- Holds a compressed-air filter regulator upright behind a cabinet door, where the operator drains and adjusts it.
- Datum: the cabinet's sheet steel floor and the regulator's flat back.
- Regulator: 0.42 kg, back 64 mm wide, two M5 threads 46 mm apart and open to the rear. It reaches 34 mm below them and 76 mm forward.
- A cup 120 mm high must fit under the drain.
- At least 150 mm is free behind the regulator's back.
- A hand may push with 50 N at the height of the screws.
- Quantity: 60 a year.

The cup and the drain need 154 mm below the screws, so I put the two 5.5 mm holes at 170 mm, which leaves 136 mm under the drain.

One folded angle is enough. Its upright is 72 mm wide, a little more than the regulator's back, and 210 mm high. Its foot runs 70 mm to the rear, away from the regulator, so the floor under the drain stays free for the cup.

A 50 N push bends the sheet most just above the fold: 50 x 167 / (72 x 3.04² / 6) = 75 MPa. That is acceptable for DC01 at 3.04 mm. At 1.9 mm it would be about 190 MPa, too near yield.

The piece is laser-cut, folded once with an inside radius equal to its thickness, welded to the floor and powder coated with the cabinet.

The part in CadQuery (millimetres):

```python
"""Regulator stand."""

import cadquery as cq

STRIP = 3.04
CLEAR = {3: 3.4, 4: 4.5, 5: 5.5, 6: 6.6, 8: 9}
REGULATOR_H = 170
REGULATOR_PITCH = 46

angle = (
    cq.Workplane("YZ")
    .polyline([
        (0, REGULATOR_H + 40),
        (0, 0),
        (70, 0),
        (70, STRIP),
        (STRIP, STRIP),
        (STRIP, REGULATOR_H + 40),
    ])
    .close()
    .extrude(72 / 2, both=True)
    .edges(cq.selectors.NearestToPointSelector((0, 0, 0)))
    .fillet(2 * STRIP)
    .edges(cq.selectors.NearestToPointSelector((0, STRIP, STRIP)))
    .fillet(STRIP)
    .faces("<Y")
    .workplane(origin=(0, 0, REGULATOR_H))
    .rarray(REGULATOR_PITCH, 1, 2, 1)
    .hole(CLEAR[5])
)

result = angle
```
